Design the screw that raises a locking nut in a sensor head. Zero is the top face of the bronze plate that it turns in.

- Plate: 0.7 mm thick. Its hole is a 40 degree cone, 2.9 mm at the top, down to 2.6 mm; underneath, a 120 degree sink opens to 3.4 mm. The screw must not come out of it, nor stand below the plate.
- Nut: 1.6 mm high, M3.5 x 0.35 thread from 0 to 1.25 mm, plain 3.5 mm bore above it. It must rise 0.75 mm and stop there.
- A nylon pellet, 0.9 mm across and 0.7 mm long, is pressed in crosswise and must touch the nut's thread throughout that lift.
- Opening above: 4.94 mm across; top at most 3 mm up.
- Tool: 1.5 mm hexagon key from above, 0.6 Nm, pushing 500 N into the plate.

Exposed to coolant; 500,000 a year.

The nut's lift fixes the heights. Its top reaches 1.6 + 0.75 = 2.35 mm, so there the 3.5 mm shank widens into a 4.4 mm head, which ends at 2.7 mm.

Below the thread a 40 degree cone bears in the plate. Its friction takes much of the key's torque and so limits the clamping force. The end is a 2.57 mm stub with a 1.9 mm bore; once nut and plate are on, its thin wall is flared into the sink and ends 0.65 mm down, inside the plate.

The hexagon socket is 1.5 mm deep with a coned mouth to guide the key. The pellet's hole, 0.8 mm across and 0.7 mm deep, sits 0.8 mm up. It is under the socket's floor, and at full lift more than half of it is still within the nut's thread.

Stainless 304 resists coolant and is ductile enough for heading and flaring. Cold heading forms head, socket and hollow end; the thread is rolled.

CAD program (build123d, mm):

```python
"""Clamp screw, drawn with its end flared in the plate. As headed, the stub is straight and, for equal volume, reaches 0.77 mm below zero (stub_l)."""

from math import radians, tan
from build123d import *

SCREW_D = 3.5
SCREW_L, SCREW_HEAD_D, SCREW_RIM = 2.7, 4.4, 0.2  # the raised nut stops where the head begins, at 2.35
SCREW_CONE, SCREW_POINT = 0.15, 0.25
KEY_AF = 1.5
KEY_MOUTH = 1.75
KEY_DEPTH = 1.5
PELLET_L = 0.7
PELLET_Z = 0.8
PELLET_HOLE = 0.8
SEAT_T = 0.7
SEAT_D = 2.9
SEAT_ANGLE = 40
SINK_D = 3.4
SINK_ANGLE = 120
STUB_D, STUB_BORE, STUB_FLOOR, FLARE_L = 2.57, 1.9, 0.25, 0.65  # the screw's hollow end, flared under the seat
SEAT_SLOPE, SINK_SLOPE = tan(radians(SEAT_ANGLE / 2)), tan(radians(SINK_ANGLE / 2))
STANDING = (Align.CENTER, Align.CENTER, Align.MIN)


def screw_profile(shank, stub_l=None):
    """Radius and height round the screw, for a shank of that diameter; with stub_l, before its end is flared."""
    r, head, rim, stub = shank / 2, SCREW_HEAD_D / 2, SCREW_L - SCREW_RIM, STUB_D / 2
    flare = SINK_D / 2 - (SEAT_T - FLARE_L) * SINK_SLOPE
    end = [(stub, -stub_l)] if stub_l else [(flare, -FLARE_L), (stub, (flare - stub) / SINK_SLOPE - FLARE_L)]
    cone = [(stub, (stub - SEAT_D / 2) / SEAT_SLOPE), (SEAT_D / 2 + SEAT_SLOPE * SCREW_POINT / 2, SCREW_POINT / 2)]
    return [(0, -STUB_FLOOR), (STUB_BORE / 2, -STUB_FLOOR), (STUB_BORE / 2, end[0][1]), *end, *cone,
            (r, SCREW_POINT), (r, rim - SCREW_CONE), (head, rim), (head, SCREW_L), (0, SCREW_L)]


shank = SCREW_D
stub_l = None

with BuildPart() as screw:
    with BuildSketch(Plane.XZ):
        Polygon(*screw_profile(shank, stub_l), align=None)
    revolve(axis=Axis.Z)
    with BuildSketch(Plane.XY.offset(SCREW_L)):
        RegularPolygon(KEY_AF / 2, 6, major_radius=False)
    extrude(amount=-KEY_DEPTH, mode=Mode.SUBTRACT)
    with Locations(-Plane.XY.offset(SCREW_L)):
        Cone(KEY_MOUTH / 2, 0, KEY_MOUTH / 2, align=STANDING, mode=Mode.SUBTRACT)
    with Locations(Plane((0, SCREW_D / 2, PELLET_Z), z_dir=(0, 1, 0))):
        Hole(PELLET_HOLE / 2, PELLET_L)

result = screw.part
```
